- Job: to close the inlet end of a twin-screw vacuum pump and carry each rotor's rear seal and sliding roller bearing.
- Datum: the casing's joint face, midway between the rotor axes, which are 144 mm apart. Distances run outward.
- Casing: eight M12 threads, 141 mm from the nearer axis at 90°, 35°, -18° and -90° from the outward level; 12 mm dowels 213 mm either side; an oval O-ring 112 mm round both axes.
- On each axis: a 60 mm sleeve passes through; a lip seal, 80 mm outside, fills 6 to 26 mm; a bearing holder's 100 mm spigot reaches in to 33 mm. The holder's 176 mm flange seats at 64 mm over a 110 x 4 mm O-ring, with four M10 on 150.
- The room between seal and holder drains to the air below and can be flushed from above, by Rp 1/4 ports.
- Rotor tips clear their bores by 0.3 mm. The bearing's middle is at 56 mm.
- Full vacuum inside; solvent vapour.
- 50 a year.

With 0.3 mm at the rotor tips, what matters most is where the two bores sit relative to the dowels. The dowel hole and the dowel slot therefore run right through the 12 mm flange. They can be cut from the same side as the bores, in one set-up. The slot, 12.04 x 14 mm, takes up errors in dowel spacing.

The bores narrow toward the casing, from 100 to 80 to 61 mm, so seal and holder both go in from outside.

Vacuum does not load the screws. Atmosphere presses the plate on to its joint, over the O-ring's area less the two sleeves': (71,700 - 5,700) mm² x 0.101 MPa = 6.7 kN. The bearings sit 56 mm out, so an oval boss 64 mm long carries them, and four 12 mm ribs tie it to the thin flange.

Ductile iron, cast round a foam pattern, gives boss, ribs and port bosses in one piece without permanent tooling. The gas side is coated. Spot faces 1 mm deep give the M12 heads a flat seat on the cast flange.

The part in build123d (millimetres):

```python
"""Rear plate."""

import math
from functools import cache
from itertools import pairwise
from build123d import *

UP = (0, 0, 1)
FAR = (0, 1, 0)
FRONT = (-1, 0, 0)
REAR = (1, 0, 0)
SIDES = (-1, 1)
CUT = Mode.SUBTRACT
NPT_14, NPT_12, NPT_34 = 13.7, 21.3, 26.7  # ASME B1.20.1: 1/4, 1/2 and 3/4 in
R_14, R_12, R_114 = 13.16, 20.96, 41.91  # ISO 7-1, R in Rp: 1/4, 1/2 and 1 1/4 in
FILLER_THREAD = 30  # M30 x 1.5
UNC_12 = 12.7  # 1/2-13 UNC
PITCH = {4: 0.7, 5: 0.8, 6: 1, 8: 1.25, 10: 1.5, 12: 1.75, 14: 2, 16: 2, UNC_12: 1.954,
         NPT_14: 1.411, NPT_12: 1.814, NPT_34: 1.814, R_14: 1.337, R_12: 1.814, R_114: 2.309, FILLER_THREAD: 1.5}
TAP_DRILL = {R_14: 11.5, R_12: 18.75, R_114: 39.5}
DRILL_POINT = 0.3  # its height in diameters
CLEAR = {4: 4.5, 5: 5.5, 6: 6.6, 8: 9, 10: 11, 12: 13.5, UNC_12: 13.5, 14: 15.5, 16: 17.5}
PLUG_TAPPED = 12
DOWEL_D = 12
DOWEL_SLOT_L = 14  # at each joint the near dowel stands in a hole and the far one in a slot that points at it
SLIP = 0.04
CORD, GROOVE_W, GROOVE_DEEP = 4, 5.2, 3.1  # face O-rings, squeezed 22%
LEAD_IN, EDGE = 1, 0.5  # chamfers where a fit begins, and on other machined edges
CENTRES = 144
HALF = CENTRES / 2
REAR_X = 1570
SHELL_R, RIDGE_R, BOLT_R, BOLT_ANGLES = 150, 22, 141, (90, 35, -18, -90)
SHELL_BLEND, BLEND, CAST_R, PAD_R = 60, 14, 8, 3  # cast radii: a default not used here, the flange's lugs, the boss's foot and the ribs' edges
THROAT_D = 61
LIP_SEAL_D = 80
HOLDER_FLANGE_D = 176
HOLDER_CIRCLE = 150
REAR_LIP_X = 1576
REAR_LIP_L = 20
REAR_HOLDER_D = 100
REAR_PURGE_X, REAR_PURGE_Z, REAR_RING = 1601, 94, 110
REAR_FLANGE_T, REAR_BOSS_L = 12, 64
GUSSET_ANGLE, GUSSET_T, GUSSET_R, GUSSET_L = 60, 12, 138, 52
SPOT_FACE_D, SPOT_FACE_DEEP = 22, 1


def at(origin, way=UP, turn=0):
    """A place whose z points along way, turned about it."""
    across = FAR if abs(way[0]) > 0.5 else REAR
    return Plane(origin, x_dir=across, z_dir=way).location * Rot(0, 0, turn)


def polar(r, angle):
    return r * math.cos(math.radians(angle)), r * math.sin(math.radians(angle))


def bolt_circle(d, n):
    """Places that straddle the centre lines."""
    return [polar(d / 2, (k + 0.5) * 360 / n) for k in range(n)]


def beside_rotor(side, r, angle):
    """y and z at r from one rotor's axis; the angle rises from the outward level."""
    y, z = polar(r, angle)
    return side * (HALF + y), z


def rounds(places, way, d, length, mode=Mode.ADD):
    with Locations(*[at(place, way) for place in places]):
        Cylinder(d / 2, length, align=(Align.CENTER, Align.CENTER, Align.MIN), mode=mode)


def plain_hole(d, depth):
    return Solid.make_cylinder(d / 2, depth)


def tapped_hole(d, depth, drilled=None):
    return plain_hole(d, depth).fuse(plain_hole(core_size(d), core_depth(d, depth, drilled)))


def pointed_hole(d, depth):
    return plain_hole(d, depth).fuse(Solid.make_cone(d / 2, 0, DRILL_POINT * d, Plane.XY.offset(depth)))


def slotted_hole(width, depth):
    return Solid.extrude(slot(DOWEL_SLOT_L, width).face(), (0, 0, depth))


def hole_mouth(d, size):
    return Solid.make_cone(d / 2 + size, d / 2, size)


def cut_holes(table):
    """A hole table, cut as one feature; each row gives places, way, diameter and depth."""
    forms = {"tapped": tapped_hole, "pointed": pointed_hole, "slotted": slotted_hole, "led in": hole_mouth}
    add([at(place, way) * forms.get(kind, plain_hole)(*sizes) for kind, rows in table.items() for places, way, *sizes in rows for place in places], mode=CUT)


def core_size(d):
    return TAP_DRILL.get(d, d - PITCH[d])


def core_depth(d, tapped, drilled=None):
    """The core hole runs on for three pitches unless its depth is given."""
    return drilled or tapped + 3 * PITCH[d]


def raised(sketch, place, way, height, mode=Mode.ADD, turn=0):
    extrude(at(place, way, turn) * sketch, height, dir=way, mode=mode)


def prism(sketch, x0, x1, mode=Mode.ADD):
    """A section in y and z, drawn along x."""
    raised(sketch, (x0, 0, 0), REAR, x1 - x0, mode)


def outline(*corners):
    """A polygon; a third number rounds that corner."""
    with BuildSketch() as sketch:
        with BuildLine():
            Polyline(*[corner[:2] for corner in corners], close=True)
        make_face()
        for u, v, radius in (corner for corner in corners if len(corner) == 3):
            fillet(sketch.vertices().sort_by_distance((u, v, 0))[0], radius)
    return sketch.sketch


def slot(length, width):
    with BuildSketch() as sketch:
        SlotOverall(length, width)
    return sketch.sketch


def oval(r):
    """All that lies within r of the line between the rotors' axes."""
    return slot(CENTRES + 2 * r, 2 * r)


def faces_on(part, place, out):
    """The flat faces that look this way from the plane through a place."""
    plane = Plane(place, z_dir=out)
    return [face for face in part.faces().filter_by(plane) if face.normal_at().dot(Vector(out)) > 0 and plane.contains(face.center(), 1e-4)]


def break_rims(part, seats):
    """A chamfer round cut faces, each given by a point and the way out."""
    chamfer([edge for seat in seats for face in faces_on(part, *seat) for edge in face.outer_wire().edges()], EDGE)


def ring_groove(place, way, bore):
    """The groove for a round O-ring of this bore."""
    with BuildSketch(mode=Mode.PRIVATE) as groove:
        Circle((bore + CORD + GROOVE_W) / 2)
        Circle((bore + CORD - GROOVE_W) / 2, mode=CUT)
    raised(groove.sketch, place, way, GROOVE_DEEP, CUT)


def on_face(x, places):
    return [(x, y, z) for y, z in places]


SHAFTS = [(side * HALF, 0) for side in SIDES]
JOINT_BOLTS = [beside_rotor(side, BOLT_R, angle) for side in SIDES for angle in BOLT_ANGLES]
DOWELS = [beside_rotor(side, BOLT_R, 0) for side in SIDES]
NEAR_DOWEL, FAR_DOWEL = DOWELS
DOWEL_SLOT_W = DOWEL_D + SLIP
HOLDER_SCREWS = [(side * HALF + y, z) for side in SIDES for y, z in bolt_circle(HOLDER_CIRCLE, 4)]


@cache
def housing_section(cove=SHELL_BLEND):
    """An oval with a ridge along each line of bolts, flat on top, below and at the sides."""
    with BuildSketch() as section:
        add(oval(SHELL_R))
        with Locations((0, BOLT_R), (0, -BOLT_R)):
            SlotCenterToCenter(CENTRES, 2 * RIDGE_R)
        for side in SIDES:
            upper, dowel, lower = (Vector(beside_rotor(side, BOLT_R, angle)) for angle in (BOLT_ANGLES[1], 0, BOLT_ANGLES[2]))
            SlotCenterPoint(upper - (0, RIDGE_R), upper, 2 * RIDGE_R)
            SlotCenterPoint((dowel + lower) / 2, lower, 2 * RIDGE_R)
        fillet([v for v in section.vertices() if abs(math.hypot(abs(v.X) - HALF, v.Y) - SHELL_R) < 0.01], cove)
    return section.sketch


REAR_PORTS = [([(REAR_PURGE_X - REAR_X, y, side * REAR_PURGE_Z) for y, _ in SHAFTS], (0, 0, -side)) for side in SIDES]
REAR_SEATS = ((REAR_HOLDER_D, REAR_LIP_X + REAR_LIP_L), (LIP_SEAL_D, REAR_LIP_X), (THROAT_D, REAR_X))
REAR_PLATE_HOLES = {
    "bored": [(on_face(REAR_BOSS_L, SHAFTS), FRONT, d, REAR_X + REAR_BOSS_L - floor) for d, floor in REAR_SEATS],
    "reamed": [([(0, *NEAR_DOWEL)], REAR, DOWEL_D, REAR_FLANGE_T)],
    "slotted": [([(0, *FAR_DOWEL)], REAR, DOWEL_SLOT_W, REAR_FLANGE_T)],
    "drilled": [(on_face(0, JOINT_BOLTS), REAR, CLEAR[12], REAR_FLANGE_T), *[(*ports, 6, 50) for ports in REAR_PORTS]],
    "spot-faced": [(on_face(REAR_FLANGE_T, JOINT_BOLTS), FRONT, SPOT_FACE_D, SPOT_FACE_DEEP)],
    "tapped": [(on_face(REAR_BOSS_L, HOLDER_SCREWS), FRONT, 10, 21), *[(*ports, R_14, PLUG_TAPPED) for ports in REAR_PORTS]],
    "led in": [(on_face(mouth - REAR_X, SHAFTS), FRONT, d, LEAD_IN) for (_, mouth), (d, _) in pairwise([(0, REAR_X + REAR_BOSS_L), *REAR_SEATS[:-1]])]}


def rear_gusset():
    """A rib in x and r, from the flange up the bearing's boss."""
    root = HOLDER_FLANGE_D / 2 - CAST_R
    with BuildPart() as rib:
        extrude(outline((REAR_FLANGE_T / 2, root), (REAR_FLANGE_T / 2, GUSSET_R), (GUSSET_L + CAST_R, root)), GUSSET_T / 2, both=True)
        fillet(rib.edges().sort_by(SortBy.LENGTH)[-2:], PAD_R)
    return rib.part


def rear_plate_casting():
    with BuildPart() as plate:
        prism(housing_section(BLEND), 0, REAR_FLANGE_T)
        prism(oval(HOLDER_FLANGE_D / 2), 0, REAR_BOSS_L)
        fillet(plate.faces().filter_by(Axis.X).sort_by(Axis.X)[1].inner_wires()[0].edges(), CAST_R)
        for ports in REAR_PORTS:
            rounds(*ports, 30, 20)
        add([Location((0, side * HALF, 0), (90 - side * (90 + k * GUSSET_ANGLE), 0, 0)) * rear_gusset() for side in SIDES for k in SIDES])
    return plate.part


with BuildPart() as plate:
    add(rear_plate_casting())
    break_rims(plate, [((REAR_BOSS_L, 0, 0), REAR)])
    cut_holes(REAR_PLATE_HOLES)
    for place in on_face(REAR_BOSS_L, SHAFTS):
        ring_groove(place, FRONT, REAR_RING)

result = plate.part
```
